A small fixed axle carries an idler gear's ball bearing on a housing wall, and its end is a seat for a bar or washer. Distances run outward from the wall's inner face.

- Wall: 6 mm thick, 7 mm H7 hole, opened to 9.5 mm for the first 1.5 mm from inside.
- Other parts seat on the inner face, so nothing may reach it.
- Bearing: 6 mm bore, 5 mm wide, starting at 6.5 mm. Its inner ring needs 0.2 mm of float.
- Bar or washer: pulled against the outer end by an M3 screw along the axis. The bar can pull outward with 55 N.
- The gear loads the bearing sideways with about 210 N at peak.
- Each machine has three, one of which holds only the bar and no gear, so 450 a year.

Every surface is round about one axis, so this is a lathe part in one clamping, from 303 stainless, which cuts freely and needs only passivating.

It is pressed in from inside. The seat is 7.03 mm for a light interference, and a 9 mm flange sits in the wall's recess. When the bar pulls the post outward, the flange takes the 55 N and not the press fit. The flange ends 0.3 mm short of the inner face and leaves it free.

A square leading edge at 7.03 mm would shave the 7 mm hole or start askew, so the seat's last 0.5 mm, from 6 to 6.5 mm, tapers to 6.9 mm. That length stands out of the wall, so no grip is lost, and the bearing keeps a shoulder 0.46 mm high.

A shoulder at 6.5 mm keeps the bearing off the wall. The axle is 5.98 mm and ends at 11.7 mm, 0.2 mm beyond the bearing, so the clamped bar or washer can't squeeze it.

Bored for the M3 thread, the axle at its shoulder sees 210 x 2.5 = 525 N mm, or 27 MPa.

The part in build123d (millimetres):

```python
"""Post. Pressed into a wall from inside: an idler's axle and the seat of a bar or washer.

z = 0 is the wall's inner face; ROOM, WEB, IDLER_Z and POST_END count from 20 mm further inside.
"""

from build123d import *

ROOM = 20
WEB = 26
IDLER_Z = WEB + 0.5
POST_END, POST_D, POST_FLANGE = 31.7, 7, (9, 1.5)
POST_RELIEF = 0.3  # the flange ends this far under the wall's inner face, on which other parts seat
POST_TIP = 6.9  # beyond the wall the seat tapers to this diameter, which leads it into the hole
LEAD_IN = 0.3


def turned(profile):
    """The solid that (radius, z) points give about z."""
    return Solid.revolve(Face(Wire.make_polygon([(r, 0, z) for r, z in profile])), 360, Axis.Z)


(flange, step), seat, shoulder, end = POST_FLANGE, POST_D / 2 + 0.015, IDLER_Z - ROOM, POST_END - ROOM
with BuildPart() as post:
    add(turned([(1.5, POST_RELIEF), (flange / 2, POST_RELIEF), (flange / 2, step), (seat, step), (seat, WEB - ROOM), (POST_TIP / 2, shoulder), (2.99, shoulder), (2.99, end - LEAD_IN), (2.99 - LEAD_IN, end), (1.5, end)]))

result = post.part
```
